Inside a safe door, a part on the handle's spindle has to drive the bolts and let the lock block them. The spindle ends in an 11 mm square, 7.5 mm long, with an M6 screw in its end and an 18 mm washer under the screw's head. Seen from inside, with the safe locked and the spindle's axis as datum, a 12 mm dowel that drives a slide stands at 0 degrees and 56 mm; unlocking turns it 60 degrees anticlockwise. The lock lies at 180 degrees, its case 62 mm away. Its bolt, 25 mm wide and centred on that line, comes out to 53 mm from the axis, and must stop the turn within 2 mm of play. An M10 ball plunger at 75 degrees and 40 mm rides on the slide. Torque reaches 41 N m before the handle's pin shears, and the lock bolt bears 1 kN. We need 1,000 a year.

One flat plate can do all three jobs, so I laser-cut it from 8 mm S235 and zinc it. At 8 mm it is thicker than the 7.5 mm square, so the end screw clamps it.

The arm is 30 mm wide, which leaves 9 mm round the dowel. Its bore is reamed to 11.97 mm for a press fit.

A sector of 60 mm radius joins the arm and clears the lock's case by 2 mm. Its straight flank runs 14 mm off the centre line, 1.5 mm from the side of the lock bolt, and meets it between 53 and 58 mm from the axis. There 41 N m makes about 0.74 kN, below the lock bolt's 1 kN. The inner corner between flank and hub has a 4 mm radius.

The same sector has room for the M10 thread of the ball plunger. The square hole is 11.2 mm, to slip over the spindle.

The model, in CadQuery:

```python
"""Crank. Locked, the arm points along X and the sector's flank stands over the lock bolt."""

import math

import cadquery as cq

CRANK_R = 56
CRANK_T = 8
CRANK_END_R = 15
CRANK_PIN_BORE = 11.97
SQUARE = 11
DETENT_R = 40
DETENT_ANGLE = 75
DETENT_D = 10
LATCH_W = 25
SECTOR_R, SECTOR_FLANK = 60, LATCH_W / 2 + 1.5  # the lock bolt goes in under the flank of the crank's sector
DETENT = (
    DETENT_R * math.cos(math.radians(DETENT_ANGLE)),
    DETENT_R * math.sin(math.radians(DETENT_ANGLE)),
)

half_chord = math.sqrt(SECTOR_R**2 - SECTOR_FLANK**2)
sector = (
    cq.Workplane("XY")
    .moveTo(half_chord, SECTOR_FLANK)
    .threePointArc((0, SECTOR_R), (-half_chord, SECTOR_FLANK))
    .close()
    .extrude(CRANK_T)
)
arm = (
    cq.Workplane("XY")
    .center(CRANK_R / 2, 0)
    .slot2D(CRANK_R + 2 * CRANK_END_R, 2 * CRANK_END_R)
    .extrude(CRANK_T)
)

plate = (
    sector.union(arm)
    .edges("|Z")
    .edges(cq.selectors.NearestToPointSelector((0, SECTOR_FLANK, CRANK_T / 2)))
    .fillet(CRANK_T / 2)
)

result = (
    plate.faces(">Z")
    .workplane(origin=(0, 0, 0))
    .rect(SQUARE + 0.2, SQUARE + 0.2)
    .cutThruAll()
    .faces(">Z")
    .workplane(origin=(0, 0, 0))
    .pushPoints([(CRANK_R, 0)])
    .hole(CRANK_PIN_BORE)
    .faces(">Z")
    .workplane(origin=(0, 0, 0))
    .pushPoints([DETENT])
    .hole(DETENT_D)  # M10
)
```
